Where a lead screw passes from a wet tube into a dry motor room, a 17 x 26 x 7 lip seal needs a running surface round the screw's plain 12 mm journal, and water must not creep along the journal either. The piece fills the 16 mm between the thread's shoulder and a bearing's inner ring, 17.1 mm outside; it goes in from the bearing side, a locknut clamps it there, and it passes on up to 7.5 kN of thrust. The screw turns at 45 rpm, and 30 are needed a year.

There are two leaks to stop, one outside the sleeve and one inside. Outside, the lip runs on a smooth 17 mm cylinder. Stainless 303 turns cleanly to such a finish and doesn't rust under the lip. The end that enters the seal first has a long chamfer, 0.5 mm deep over 1.5 mm, which opens the lip without cutting it.

Inside, the bore is 12.05 mm, to slide over the journal. At the bearing end it opens to 14.4 mm for 2 mm, which makes room for an O-ring of 1.5 mm cord. The 1.2 mm gap squeezes the cord by a fifth, and the bearing's ring closes the groove.

That groove is also the weakest section. It leaves 64 mm² of metal, so 7.5 kN gives 117 MPa, which 303 carries.

The part in build123d (millimetres):

```python
"""Seal sleeve. The lip seal runs on it, and an O-ring in its end shuts the way along the journal."""

from build123d import *

BEARING_BORE = 12
LEAD_IN = 0.5
RECESS_Z = -6
SLEEVE_D = 17
SLEEVE_BORE = 12.05
THRUST_Z = 10
THIN_GROOVE_W = 2
THIN_GLAND = 1.2


def outline(points):
    """A face from corners (x, y) or (x, y, radius)."""
    with BuildSketch() as s:
        with BuildLine():
            Polyline(*[p[:2] for p in points], close=True)
        make_face()
        for p in points:
            if len(p) > 2 and p[2]:
                fillet(s.vertices().sort_by_distance((p[0], p[1], 0))[0], p[2])
    face = s.face()
    return face if face.normal_at().Z > 0 else -face


def spun(points):
    """The section (radius, z) of a turned piece, standing in the XZ plane."""
    return Plane.XZ * outline(points)


def tube_section(outside, bore):
    """Both are points (radius, z) from one end to the other."""
    return spun(outside + bore[::-1])


def sleeve_outside():
    return [(SLEEVE_D / 2 - LEAD_IN, RECESS_Z), (SLEEVE_D / 2, RECESS_Z + 3 * LEAD_IN), (SLEEVE_D / 2, THRUST_Z)]


def sleeve_bore():
    gland, floor = BEARING_BORE / 2 + THIN_GLAND, THRUST_Z - THIN_GROOVE_W
    return [(SLEEVE_BORE / 2, RECESS_Z), (SLEEVE_BORE / 2, floor), (gland, floor), (gland, THRUST_Z)]


with BuildPart() as p:
    revolve(tube_section(sleeve_outside(), sleeve_bore()), Axis.Z)

result = p.part
```
